A kitchen cutter's blades are turned directly by hand. This piece carries the hand's force to them. Origin: middle of the blade stack on its axis, x towards the hand.

- Blades and spacers fill x −25.7 to 24.7. Their slots are 10.1 mm wide and at least 2.15 mm high.
- A keyed bush beyond them ends at x −31.3, and must be held there for good.
- A keyed sleeve spans x 24.7 to 38.8. From x 33 its slot opens from 2 to 4.9 mm high.
- A loose grip turns on an axis 50 mm from the shaft. Its 5.3 mm bore spans x 63.5 to 77.5, flaring to 8.2 mm at x 60.5. A push-on ring for a plain 5 mm shaft sits at x 78. Nothing may pass x 85.
- Between shaft and grip, stay within x 43 to 60.
- The hand pushes with up to 40 N, and one blade may take it all.
- Hot water, salt; 100,000 a year.

One bent rod does the whole job without a joint: 5 mm cold-drawn 304, polished, with a proof stress of 500 MPa.

The slots need a wide, thin section, so the rod is pressed to 9.8 × 2 mm. Its area stays at 19.6 mm², which means the metal only spreads. The torque is 40 × 50 = 2,000 N·mm. Shear in the flat is 2,000 / (0.29 × 9.8 × 2²) = 176 MPa, equal to 305 MPa in tension, before bending is added. A 6 mm run-out returns to the round and seats in the sleeve's mouth.

Bends have an 8 mm centreline radius, over one rod diameter. The arm starts at x 54.5 and leans out by 2°. The grip's end stays plain and round for the ring, and stops at x 81.5.

At the far end, a lug 0.7 mm high is staked up from each face of the flat to hold the bush.

The model, in CadQuery:

```python
"""Crank. Shaft along x, arm down. With staked=False the flat's end is still plain."""

from math import radians, tan
import cadquery as cq

DRAFT = 0.5
CHEEK = 2.5
BOSS = 1
ROD, THROW, ARM_X, ARM_LEAN = 5, 50, 54.5, 2
BEND = 8
FLAT_W, FLAT_T, FLAT_R = 9.8, 2, 0.3  # the rod is pressed flat where it drives the blades
SHAFT_END, FLAT_END, RUN_OUT, ROD_END, POINT = -35, 33, 6, 81.5, 0.3
STAKE_W, STAKE_H = 6, 0.7  # a lug staked up from each face closes the stack
BLADES, PITCH, BLADE_T = 12, 4, 0.6
FLANGE_T = 2
FLOAT = 0.1


def taper(height, angle=DRAFT):
    return height * tan(radians(angle))


BLADE_X = [(i - (BLADES - 1) / 2) * PITCH for i in range(BLADES)]
STACK_X = BLADE_X[0] + BLADE_T / 2 - PITCH
BUSH_L = FLANGE_T + BOSS + CHEEK + FLOAT
ELBOW_X = ARM_X + taper(THROW, ARM_LEAN)
staked = True

x, face = STACK_X - BUSH_L, FLAT_T / 2
path = cq.Wire.makePolygon(
    [cq.Vector(FLAT_END + RUN_OUT, 0, 0), cq.Vector(ARM_X, 0, 0), cq.Vector(ELBOW_X, 0, -THROW), cq.Vector(ROD_END, 0, -THROW)]
).fillet(BEND)
rod = (
    cq.Workplane("YZ", origin=(FLAT_END + RUN_OUT, 0, 0))
    .circle(ROD / 2)
    .sweep(path)
    .faces(">X")
    .edges()
    .chamfer(POINT)
)

sections = [
    cq.Sketch().rect(width, height).vertices().fillet(radius).reset().moved(cq.Location(cq.Vector(0, 0, at)))
    for at, width, height, radius in (
        (SHAFT_END, FLAT_W - 2 * POINT, FLAT_T - 2 * POINT, FLAT_R),
        (SHAFT_END + POINT, FLAT_W, FLAT_T, FLAT_R),
        (FLAT_END, FLAT_W, FLAT_T, FLAT_R),
        (FLAT_END + RUN_OUT, ROD - 0.02, ROD - 0.02, ROD / 2 - 0.05),
    )
]
flat = cq.Workplane("YZ").placeSketch(*sections).loft(ruled=True)
crank = rod.union(flat)

if staked:
    lug = (
        cq.Workplane("XZ")
        .polyline([(x - 1, face), (x, face), (x, face + STAKE_H)])
        .close()
        .extrude(STAKE_W / 2, both=True)
    )
    dent = (
        cq.Workplane("XZ")
        .polyline([(x - 1, face), (x - 3, face), (x - 1.2, face - STAKE_H / 2)])
        .close()
        .extrude(STAKE_W / 2, both=True)
    )
    crank = crank.union(lug).union(lug.mirror("XY")).cut(dent).cut(dent.mirror("XY"))

result = crank
```
